A pipe carries mist from a fixed duct up into a robot's rising head. It moves with the head. When the robot is filled, disinfectant runs down through it.

Datum: the middle of the fixed sliding ring, with the head fully up.
- The ring has a bore of 36 mm. The pipe slides in it by 455 mm, downward from this position, and must never leave it.
- The pipe's upper end stops 591 mm above the datum, in an ABS socket with a bore of 36.1 mm, 16 mm deep.
- Under the ring is a duct with a bore of 38 mm, which ends 509 mm below the datum.
- At assembly the pipe is lowered into the ring blind, from above. The ring sits in a fixed gland with a bore of 36.4 mm, which widens to 44.4 mm at its mouth, 12 mm above the datum.
- Bore for the mist: at least 30 mm.
- The ring drags with up to 30 N.
- Peroxide mist and liquid.
- 200 a year.

Ring and socket fix the outside at 36 mm. The socket is ABS, so an ABS pipe can be bonded into it. I saw it from stock pipe with a 2 mm wall, which leaves a 32 mm bore.

The length must suit both ends of the travel. At 616 mm the pipe reaches 25 mm below the ring's middle with the head up. With the head down it reaches 480 mm below, 29 mm short of the duct's end.

The lower end enters the ring unseen, so it is faced and tapered: over the last 3 mm the outside shrinks to 34.4 mm. The gland's mouth catches the tip up to (44.4 - 34.4) / 2 = 5 mm off centre, and the taper then leads it into the ring without shaving it. That still leaves a wall of 1.2 mm at the tip. The 30 N of drag gives 30 / 214 mm² = 0.14 MPa along the pipe, which is nothing for ABS.

CAD program (build123d, mm):

```python
"""Mist riser. Z points up from its lower end, which lies 25 mm below the datum with the head up.

RISER_LOW and FUNNEL_Z are heights above the floor.
"""

import math
from build123d import *

RISER_D = 36
RISER_LOW = 1004
PIPE_WALL = 2
RISER_NOSE = (0.8, 3)
FUNNEL_T = 2
FUNNEL_Z = 1622
RISER_L = FUNNEL_Z - FUNNEL_T - RISER_LOW


def outline(corners, plane=Plane.XY):
    """A closed sketch through corners, rounded where they have a radius."""
    points, stops = [Vector(*corner[:2]) for corner in corners], []
    for k, (corner, point) in enumerate(zip(corners, points)):
        back, ahead = (points[k - 1] - point).normalized(), (points[(k + 1) % len(points)] - point).normalized()
        reach = corner[2] / math.tan(math.radians(back.get_angle(ahead)) / 2) if corner[2:] else 0
        stops.append((point + back * reach, point + ahead * reach, -back))
    with BuildSketch(plane) as sketch:
        with BuildLine():
            for (_, last, _), (start, end, way) in zip(stops[-1:] + stops, stops):
                Line(last, start)
                if (end - start).length:
                    TangentArc(start, end, tangent=way)
        make_face()
    return sketch.sketch


def lathe(corners, mode=Mode.ADD):
    """Revolves a closed section (radius, z) about Z."""
    revolve(outline(corners, Plane.XZ), Axis.Z, mode=mode)


r = RISER_D / 2
with BuildPart() as riser:
    lathe([(r - PIPE_WALL, 0), (r - RISER_NOSE[0], 0), (r, RISER_NOSE[1]), (r, RISER_L), (r - PIPE_WALL, RISER_L)])

result = riser.part
```
